An acoustic modem stands on the back of our underwater vehicle and needs a base that lifts it clear of the hull. The modem is 44 mm in diameter, weighs 160 g, and has an M16 x 1.5 stem 16 mm long, with its cable coming out of the end.

The fairing offers a flat-floored pocket, 56.4 mm along the vehicle and 52.4 mm across, with 14.2 mm corner radii. Take the middle of its floor as datum. The modem's seat must be 21 mm above it. Four M4 inserts lie in the floor at 20.5 mm fore and aft and 17 mm to each side, each good for 6 mm of screw, and a 16 mm hole in the middle passes the cable.

It stands in sea water and sun and gets bumped at launch. 50 a year.

I mill this from black acetal plate: it doesn't corrode, its carbon black shields it from the sun, which makes white acetal brittle, it takes a thread, and at 50 pieces a mould isn't worth making. The block is 56 x 52 x 21 mm with 14 mm corners, which leaves 0.2 mm all round in the pocket.

A hole right through the middle is tapped M16 x 1.5 for the modem's stem. The stem ends 5 mm above the floor, so its cable isn't pinched.

The four screw holes are counterbored to 7.5 mm, 11 mm deep. That leaves 10 mm under each head, so an M4 x 16 reaches 6 mm into its insert. The counterbores begin 22.9 mm from the centre, just outside the modem.

From 13 mm up the sides step in by 0.6 mm, and the top edge is rounded to 3 mm so that ropes slide off.

The part in CadQuery (millimetres):

```python
"""Modem plinth."""

import cadquery as cq

MODEM_STEM = 16
PLINTH_SIZE, PLINTH_CORNER, PLINTH_Z, PLINTH_TOP, PLINTH_ROUND = (56, 52), 14, 92, 113, 3
PLINTH_SEAM, PLINTH_STEP = 105, 0.6
PLINTH_BOLTS = (41, 34)
PLINTH_HEAD_D = 7.5
PLINTH_GRIP = 10
THREADS = {3: (0.5, 2.5, 3.4), 4: (0.7, 3.3, 4.5), 5: (0.8, 4.2, 5.5), 6: (1, 5, 6.6)}
CLEAR = {d: row[2] for d, row in THREADS.items()}

PLINTH_H = PLINTH_TOP - PLINTH_Z

lower = (
    cq.Workplane("XY")
    .rect(*PLINTH_SIZE)
    .extrude(PLINTH_SEAM - PLINTH_Z)
    .edges("|Z")
    .fillet(PLINTH_CORNER)
)
upper = (
    cq.Workplane("XY")
    .rect(*[s - 2 * PLINTH_STEP for s in PLINTH_SIZE])
    .extrude(PLINTH_H)
    .edges("|Z")
    .fillet(PLINTH_CORNER - PLINTH_STEP)
    .faces(">Z")
    .edges()
    .fillet(PLINTH_ROUND)
)
plinth = (
    lower.union(upper)
    .faces(">Z")
    .workplane(origin=(0, 0, PLINTH_H))
    .hole(MODEM_STEM)
    .rarray(*PLINTH_BOLTS, 2, 2)
    .cboreHole(CLEAR[4], PLINTH_HEAD_D, PLINTH_H - PLINTH_GRIP)
)

result = plinth
```
